The blade of a pair of hand shears for plastic pipe turns on this part, which also ties the two body halves together at the place of highest load: up to 4.8 kN across it at the end of a squeeze. Measured from the middle plane, the 2.7 mm blade lies centred, a 1.52 mm release plate turns from 1.42 to 2.94 mm in front, and 6 mm bores run through both halves, starting 3 mm in front and 1.5 mm behind. The front half has a hexagon pocket 8.3 mm across flats with its floor at 8 mm and its face at 11 mm. The rear face lies at 11 mm behind, with 9 mm of free room beyond it. It must be possible to set the blade's side play from the rear, and it must stay set; 30,000 are needed a year.

Two shear planes carry the load, so a 5.95 mm shank sees 4,800 / (2 x 27.8) = 86 MPa. That is low for a hardened bolt of 23MnB4, class 10.9. Bending governs: the bores bear on the shank at about 5.5 mm in front and 4.5 mm behind, so it takes up to 4,800 x 5.5 x 4.5 / 10 = 11,880 N mm, which is 574 MPa on a section modulus of 20.7 mm³. Class 10.9 yields at about 900 MPa, a margin of 1.6, so the bolt must be hardened for strength. Hardness also limits wear, as blade and plate both turn on the ground shank.

- The 8 mm hexagon head drops into the pocket, so only the rear needs a spanner. It is 2.8 mm high and ends 0.2 mm below the face.
- The plain shank is 15.5 mm long and reaches 6 mm into the rear half's bore, so no thread bears on blade or hub.
- The M5 thread starts 1.5 mm inside the rear face. A lock nut can therefore always draw up, and it holds its setting without being tight.

The bolt is cold headed, its thread rolled, and it is blackened.

The part in OpenSCAD (millimetres):

```openscad
// Pivot bolt. Z = 0 is under the head, 8 mm in front of the middle plane; +Z points to the front.

$fn = 96;

BOLT_D = 5.95;
BOLT_AF = 8;
BOLT_HEAD_H = 2.8;
BOLT_SHANK = 15.5;
BOLT_L = 26;
BOLT_THREAD = 5;
BOLT_BLANK = 4.48;
BOLT_RUNOUT = 17.5;
BOLT_HEAD = [[1.6, BOLT_HEAD_H, 8], [4.7, BOLT_HEAD_H - 0.8], [4.7, 0]];

eps = 0.01;

r = BOLT_D / 2;
thread = BOLT_THREAD / 2;
neck = BOLT_BLANK / 2;

// The crown's rounded corner, between the flat top and the sloping rim
crown_x = BOLT_HEAD[0][0];
crown_z = BOLT_HEAD[0][1];
crown_r = BOLT_HEAD[0][2];
rim = BOLT_HEAD[1];
under_head = BOLT_HEAD[2];
slope = atan2(crown_z - rim[1], rim[0] - crown_x);
setback = crown_r * tan(slope / 2);
crown_steps = 12;

module bolt() {
    rotate_extrude()
        polygon(concat(
            [[0, crown_z]],
            [for (i = [0 : crown_steps])
                let (a = slope * i / crown_steps)
                [crown_x - setback + crown_r * sin(a), crown_z - crown_r * (1 - cos(a))]],
            [
                rim,
                under_head,
                [r, 0],
                [r, -BOLT_SHANK],
                [neck, -BOLT_SHANK - 1.1],
                [neck, -BOLT_RUNOUT],
                [thread, -BOLT_RUNOUT],
                [thread, 0.5 - BOLT_L],
                [thread - 0.5, -BOLT_L],
                [0, -BOLT_L]
            ]
        ));
}

module hexagon() {
    cylinder(d = BOLT_AF / cos(30), h = 2 * (BOLT_L + eps), center = true, $fn = 6);
}

intersection() {
    bolt();
    hexagon();
}
```
